Front wall of a humanoid robot's chest frame. Positions are x from the middle and z from the floor deck's underside.
- Three decks behind it have M5 threads in their edges at (±74, 5), (±105, 150) and (±140, 390).
- The top deck's underside is at z = 385. Its middle, up to x = ±102, runs forward over this wall.
- Shoulder mounts behind: M5 threads at (±164, 322) and (±164, 362).
- Oil manifold behind: its vent valve, 24 mm across, its hose union and its relief valve stand forward through this wall at x = 0, from z = 165 to 254.
- Waist bracket in front: M5 screws pass through to the decks at (±22, 5) and (±22, 150), and carry 10.3 kN.
- Also in front: camera spacers, held by M3 screws from behind at (±22.5, 293); cooler spacers with M4 studs 5 mm long at (±72, 180) and (±72, 246); two board cases with M3 screws at (±49.5, 330) and (±142.5, 330).
- Each shoulder's pitch torque of 216 N m, about x, and roll torque of 243 N m, about a fore-and-aft axis, are shared with a rear wall 104 mm away.
- Two a year.

A flat 7075 plate does this job, cut by laser and then drilled and tapped in a jig. At 6 mm it gives the 5 mm studs of the cooler's spacers a full thread, so no nuts are needed behind it.

The outline follows the decks: 208 mm wide at the floor, 344 mm at the shoulders. The top edge stops at 384.8 mm, just under the top deck where that runs forward. Ears on both sides rise to 395 mm to reach the screws in the deck's edge.

A shoulder's pitch torque becomes a vertical force of 216 / 0.104 = 2.1 kN on each wall. Two M5 screws take it, 1,050 N each. The roll torque loads them harder: each wall takes half, and the screws stand 40 mm apart, so each gets 243 / 2 / 0.040 = 3.0 kN sideways. Together that is 3.2 kN, which bears on the plate with 3,200 / (5 × 6) = 107 MPa. 7075-T6 yields near 500 MPa, so the plate holds.

The joint as drawn doesn't. The screws stand in 5.5 mm holes and hold by friction, and an M5 of grade 12.9 grips with only about 12 kN × 0.15 = 1.8 kN. At full roll torque the shoulder mount shifts in its holes, and in time the screws work loose. Each mount needs two 6 mm dowels, 12 mm long, between its screws at z = 332 and 352, in holes reamed through this wall and 6 mm into the mount; the rear wall needs the same. Standing 20 mm apart, each dowel takes 243 / 2 / 0.020 = 6.1 kN sideways, 6.2 kN with the pitch torque's share, and bears on the plate with 6,200 / (6 × 6) = 172 MPa, which 7075-T6 stands.

The plate is stressed mostly in its own plane, so large windows are cut out. The middle one, 48 × 102 mm, lets the manifold's valves through, with 1 mm to spare under the vent valve. Some are triangles, which leave diagonal struts between the screw rows.

The model, in CadQuery:

```python
"""Front bulkhead. Here z counts from the ground, so the floor deck's underside is at z = 1000; the robot's front looks toward -y."""

import math
import cadquery as cq

SHOULDER = (256, 0, 1342)  # pitch, roll and twist axes cross here
CLEAR = {2: 2.4, 2.5: 2.9, 3: 3.4, 4: 4.5, 5: 5.5, 6: 6.6, 8: 9}  # ISO 273, medium
BULKHEAD, BULKHEAD_THICK, DECK = 52, 6, 10  # the bulkheads stand this far before and behind the middle; three decks lie between them
FLOOR_Z, SHELF_Z, TOP_Z = 1000, 1145, 1385
DECK_SCREWS = [(x, z + DECK / 2) for z, xs in ((FLOOR_Z, (-74, 74)), (SHELF_Z, (-105, 105)), (TOP_Z, (-140, 140))) for x in xs]
MOUNT_SCREWS = [(x, SHOULDER[2] + z) for x in (-164, 164) for z in (-20, 20)]
BRACKET_SCREWS = [(x, z + DECK / 2) for x in (-22, 22) for z in (FLOOR_Z, SHELF_Z)]
CAMERA_Z, CAMERA_HOLES = 1293, 45
COOLER_Z, COOLER_SCREWS = 1213, [(x, z) for x in (-72, 72) for z in (-33, 33)]
BOARD_CASE_SCREW = 46.5
BOTH = (-1, 1)

PLATE_FACE = BULKHEAD + BULKHEAD_THICK


def outline(corners, radius=0):
    """A polygon with rounded corners, drawn in (x, z) on the front face; a third number gives a corner a radius of its own."""
    points = [cq.Vector(c[0], c[1]) for c in corners]
    sketch = cq.Workplane("XZ", origin=(0, -PLATE_FACE, 0))
    for k, p in enumerate(points):
        r = corners[k][2] if len(corners[k]) > 2 else radius
        a, b = (points[k - 1] - p).normalized(), (points[(k + 1) % len(points)] - p).normalized()
        half = math.acos(a.dot(b)) / 2
        start, end = p + a * (r / math.tan(half)), p + b * (r / math.tan(half))
        middle = p + (a + b).normalized() * (r / math.sin(half) - r)
        sketch = sketch.lineTo(start.x, start.y) if k else sketch.moveTo(start.x, start.y)
        sketch = sketch.threePointArc((middle.x, middle.y), (end.x, end.y))
    return sketch.close()


def mirrored(half):
    """The corners of a symmetric outline from those of its right half."""
    return half + [(-c[0], *c[1:]) for c in reversed(half) if c[0]]


def flipped(corners, sign):
    return [(sign * c[0], *c[1:]) for c in corners]


CHEST_BOARD, SAFETY_BOARD = ((s * 96, 1330) for s in BOTH)
BOARD_SCREWS = [(x + s * BOARD_CASE_SCREW, z) for x, z in (CHEST_BOARD, SAFETY_BOARD) for s in BOTH]
CAMERA_SPACERS = [(s * CAMERA_HOLES / 2, CAMERA_Z) for s in BOTH]
COOLER_SPACERS = [(x, COOLER_Z + z) for x, z in COOLER_SCREWS]

WINDOWS = [
    [(32, 1018), (92, 1018), (32, 1112)],
    [(96, 1032), (108, 1134), (32, 1134)],
    [(34, 1166), (62, 1166), (62, 1280), (34, 1280)],
    [(82, 1166), (118, 1166), (132, 1186), (134, 1258)],
    [(82, 1186), (136, 1280), (136, 1296), (82, 1296)],
    [(6, 1304), (40, 1304), (40, 1372), (6, 1372)],
    [(60, 1308), (132, 1308), (132, 1372), (60, 1372)],
]

top = TOP_Z + DECK
plate = outline(mirrored([
    (104, FLOOR_Z, 4), (122, 1140, 30), (146, 1180, 30), (150, 1290, 20), (172, 1312, 6),
    (172, 1366, 6), (148, top, 4), (112, top, 2), (108, TOP_Z - 0.2, 2),
])).extrude(-BULKHEAD_THICK)

plate = plate.cut(outline([(-24, 1164), (24, 1164), (24, 1266), (-24, 1266)], 8).extrude(-BULKHEAD_THICK))
for window in WINDOWS:
    for s in BOTH:
        plate = plate.cut(outline(flipped(window, s), 7).extrude(-BULKHEAD_THICK))

result = (
    plate
    .pushPoints(DECK_SCREWS + MOUNT_SCREWS + BRACKET_SCREWS).hole(CLEAR[5])
    .pushPoints(CAMERA_SPACERS).hole(CLEAR[3])
    .pushPoints(COOLER_SPACERS).hole(4)
    .pushPoints(BOARD_SCREWS).hole(3)
)
```
